A turntable's arm is drawn inward by the groove, and a light spring pulls it back. The user sets that spring with this dial, from 0 to 4 in five marks over 120°.

Datum: the flat top of the arm's base, just over 18 mm across here, on the dial's axis. A bore goes down 17 mm, tapering from 7.9 to 7.57 mm. Below it a crank that pulls the spring must turn with the dial. Its socket is 7.35 mm across with a flat 3.12 mm from the axis, 2.6 mm deep, and its floor is 21.7 mm below the datum. A 2.9 x 9.5 mm tapping screw comes up through that floor.

On the base stands a stop, 2 mm high, between 4.3 and 6.8 mm radius and 40° wide. It should end the turn at 60° either side of the middle, where the socket's flat is on the stop's side. The dial is read at a mark on the base, 135° counter-clockwise from the stop's middle as seen from above. Turning the dial clockwise slackens the spring. The spring's torque is under 2 Nmm. The dial is seen and touched; 20,000 a year.

Under so little torque the dial can be one ABS moulding, cap and stem together, painted silver on the outside.

The cap is 18 mm across and 5.8 mm high, enough for two fingers, and its skirt stands on the base. It is hollow, to pass over the stop. Two ribs inside, 1.1 mm thick and nearly opposite each other, meet the ends of the stop after 60° each way.

The stem has the same taper as the bore, so it draws from the mould and keeps about 0.18 mm of play a side along the whole length. It ends 21.7 mm down, on the crank's floor, with a flat 3 mm from the axis that turns the crank.

A 2.5 mm core runs up the stem to 3.5 mm above the datum. It takes the tapping screw, and it keeps the wall at 2.3 to 2.8 mm, or 1.8 mm at the flat. If it ended at the datum, stem and cap would be solid for 5.3 mm above it, and the middle of the painted top would sink; this core leaves 1.8 mm over its end, as thick as the top around the stem. The stem's wall is still thicker than the top where they meet, so a faint ring may show there. Five shallow grooves on top, 30° apart, mark 0 to 4.

CAD program (CadQuery, mm):

```python
"""Skate dial."""

from math import radians, tan
import cadquery as cq

BASE_H = 19
DIAL_STOP = 20
DIAL_INDEX = 225
CRANK_Z = -7
DIAL_TURN = 60


def lean(height, angle):
    return height * tan(radians(angle))


def turned(profile):
    """A round body from its (radius, z) outline."""
    return cq.Workplane("XZ").polyline(profile).close().revolve(360, (0, 0, 0), (0, 1, 0))


def peg(d, z0, z1, draft=0):
    """A round post or core pin, d across at z0 and narrowing toward z1."""
    return turned([(0, z0), (d / 2, z0), (d / 2 - lean(abs(z1 - z0), draft), z1), (0, z1)])


DIAL_STEM, DIAL_RIBS = CRANK_Z + 4.3 - BASE_H, DIAL_TURN + DIAL_STOP + 7.4

dial = turned([(0, 3.5), (7.1, 3.5), (7.3, 0), (9, 0), (8.8, 5), (8.1, 5.8), (7.4, 5.8), (7.1, 5.3), (0, 5.3)])
dial = dial.union(peg(7.6, 3.5, DIAL_STEM, 0.55))

# the flat that drives the crank
flat = cq.Workplane("XY", origin=(0, 4, DIAL_STEM)).box(8, 2, 2.9, centered=(True, True, False))
dial = dial.cut(flat)

ribs = (
    cq.Workplane("XY", origin=(0, 0, 0.6))
    .polarArray(5.5, 90 - DIAL_RIBS, 2 * DIAL_RIBS, 2)
    .rect(4, 1.1)
    .extrude(3)
)
# the screw's core runs on into the cap, to leave 1.8 mm under the painted top
dial = dial.union(ribs).cut(peg(2.5, DIAL_STEM, 3.5, 0.55))

# the last tick, at 285 degrees, is zero, the middle one is for 2 g
ticks = (
    cq.Workplane("XY", origin=(0, 0, 5))
    .polarArray(5.5, DIAL_INDEX - DIAL_TURN, 2 * DIAL_TURN, 5)
    .rect(2, 0.6)
    .extrude(0.6)
)
dial = dial.cut(ticks)

result = dial
```
